The roof of a racing quadcopter's body closes four arm stacks and carries a 175 g battery, which presses with 19 N at full throttle, under a 20 mm strap. From the frame's centre (x across, y to the rear), M3 screws pass through it at (±30.0, −29.3), (±20.9, −23.2), (±30.4, 28.8), (±21.3, 22.6) and, into standoffs, at (±13, 71.5). At the nose it ends between two upright plates whose inner faces are at x ±10 and which reach back to y −29.8 at its level, and at the tail a cross brace on the same level has its front edge at y 68.7 in the middle and leaves a bay on each side, which narrows from x 7 to 19.8 at its mouth to x 9 to 17.5 at its back, at y 76.8; the battery's lead needs a holding point at one edge, and 500 roofs are needed a year for outdoor use.

Between the rear stacks and the tail screws the battery's load spans about 43 mm. Spread evenly, it gives 19 x 43 / 8 = 102 N·mm. Across the strap slots at least 23 mm of width is left, so 2 mm phenolic sees about 7 MPa. That leaves room for four rows of chevron windows, which save weight.

The sheet is routed. Strap slots of 22 x 3 mm lie at x ±19.3, beside the windows. The tongue at the nose is 19.4 mm wide, for 0.3 mm of play on each side, and the tail's two lobes end 0.6 mm short of the brace.

A fork in the left edge takes the battery lead without another piece. The screw holes are 3.2 mm with a 0.3 mm lead-in on top, since each screw has to find its way down a stack of loose pieces.

The model, in FreeCAD:

```python
"""Top plate."""

import math

import FreeCAD as App
import Part
from FreeCAD import Vector

TOP_T = 2
M3_HOLE = 3.2
LEAD_IN = 0.3  # chamfer on the mouths and edges that meet in assembly
KEY_PLAY = 0.3  # on each side of the tongue
WHEELBASE, DIAGONAL_ANGLE = 225, 37.5
MOTOR_X = WHEELBASE / 2 * math.cos(math.radians(DIAGONAL_ANGLE))
MOTOR_Y = WHEELBASE / 2 * math.sin(math.radians(DIAGONAL_ANGLE))
FRONT_SWEEP, REAR_SWEEP = 33.5, 34
ROOT_OUTER = 71
ROOT_PITCH = 11
ROOT_HOLES = (-ROOT_OUTER, -ROOT_OUTER - ROOT_PITCH)
CAGE_W = 20  # between the inner faces of the upright plates at the nose
WAIST_X = 20.7
TAIL_X, TAIL_Y = 13, 71.5
TAIL = [(7.4, 68, 1.5), (9.5, 76.2, 2.5), (17, 76.2, 2.5)]
FLANK = [(22, 60, 30), (25, 34.8, 5)]
REAR_EAR = [(33.3, 34.3, 5), (37.6, 27.9, 5), (WAIST_X, 12.7, 8)]
WAIST_END = (WAIST_X, -13.5, 8)
FRONT_EAR = [(37.2, -28.5, 5), (31.6, -36.9, 5)]
TONGUE_X, TONGUE_Y, SHOULDER_Y = CAGE_W / 2 - KEY_PLAY, -33, -27  # tongue between the side plates
TOP_NOSE = [(16.5, SHOULDER_Y, 5), (TONGUE_X, SHOULDER_Y, 1.2), (TONGUE_X, TONGUE_Y, 1)]
CHEVRON = [(1.2, 42, 1.1), (10.5, 47.5, 1.2), (10.5, 56.8, 1.1), (1.2, 46.8, 1.2)]
CHEVRON_PITCH, CHEVRON_ROWS = 17.3, 4
STRAP_X, STRAP_Y, STRAP_L, STRAP_W = 19.3, 43.5, 22, 3  # for a 20 mm battery strap
LEAD_CLIP = [(WAIST_X, -5.5, 2), (28.3, -7.3, 1), (28, -10.3, 1), (22.5, -10, 2.3), (22.5, -14.5, 2.3), (30.5, -19.5, 2.3),
             (31, -12.3, 1), (33.6, -12.3, 1), (36, -30.2, 5)]  # fork for the battery lead, on the left side


def mirrored(corners):
    """The other half of an outline, running back."""
    return [(-x, y, r) for x, y, r in reversed(corners)]


def outline(corners):
    """A face through corners (x, y, radius)."""
    points = [Vector(x, y, 0) for x, y, r in corners]
    arcs = []
    for i, (x, y, r) in enumerate(corners):
        corner = points[i]
        back = (points[i - 1] - corner).normalize()
        ahead = (points[(i + 1) % len(points)] - corner).normalize()
        half = back.getAngle(ahead) / 2
        reach = r / math.tan(half)
        middle = corner + (back + ahead).normalize() * (r / math.sin(half) - r)
        arcs.append((corner + back * reach, middle, corner + ahead * reach))
    edges = []
    for i, arc in enumerate(arcs):
        edges.append(Part.Arc(*arc).toShape())
        edges.append(Part.LineSegment(arc[2], arcs[(i + 1) % len(arcs)][0]).toShape())
    return Part.Face(Part.Wire(edges))


def strap_slot(x, y):
    """A face with round ends, long in y."""
    r, h = STRAP_W / 2, (STRAP_L - STRAP_W) / 2
    a, b = Vector(x + r, y - h, 0), Vector(x + r, y + h, 0)
    c, d = Vector(x - r, y + h, 0), Vector(x - r, y - h, 0)
    return Part.Face(Part.Wire([
        Part.LineSegment(a, b).toShape(),
        Part.Arc(b, Vector(x, y + h + r, 0), c).toShape(),
        Part.LineSegment(c, d).toShape(),
        Part.Arc(d, Vector(x, y - h - r, 0), a).toShape(),
    ]))


def motor_place(side, end, z=0):
    """A motor's axis with x along its arm; side is 1 or -1 in x, end is -1 at the front and 1 at the rear."""
    sweep = end * (REAR_SWEEP if end > 0 else FRONT_SWEEP)
    return App.Placement(Vector(side * MOTOR_X, end * MOTOR_Y, z),
                         App.Rotation(Vector(0, 0, 1), sweep if side > 0 else 180 - sweep))


def root_points(end, places=ROOT_HOLES):
    return [motor_place(side, end).multVec(Vector(along, 0, 0)) for side in (1, -1) for along in places]


def screw_hole(point):
    """A through hole with a 90 degree countersink at the top."""
    r = M3_HOLE / 2
    sink_z = TOP_T - LEAD_IN
    hole = Part.makeCylinder(r, sink_z, point)
    sink = Part.makeCone(r, r + LEAD_IN, LEAD_IN, point + Vector(0, 0, sink_z))
    return hole.fuse(sink)


TAIL_POINTS = [Vector(side * TAIL_X, TAIL_Y, 0) for side in (1, -1)]

plain = TAIL + FLANK + REAR_EAR + [WAIST_END] + FRONT_EAR + TOP_NOSE
forked = TAIL + FLANK + REAR_EAR + LEAD_CLIP + FRONT_EAR[1:] + TOP_NOSE
up = Vector(0, 0, TOP_T)
plate = outline(forked + mirrored(plain)).extrude(up)

openings = []
for row in range(CHEVRON_ROWS):
    for corners in (CHEVRON, mirrored(CHEVRON)):
        openings.append(outline(corners).extrude(up).translated(Vector(0, -row * CHEVRON_PITCH, 0)))
for x in (STRAP_X, -STRAP_X):
    openings.append(strap_slot(x, STRAP_Y).extrude(up))
plate = plate.cut(openings)

plate = plate.cut([screw_hole(p) for p in root_points(1) + root_points(-1) + TAIL_POINTS])

result = plate
Part.show(result)
```
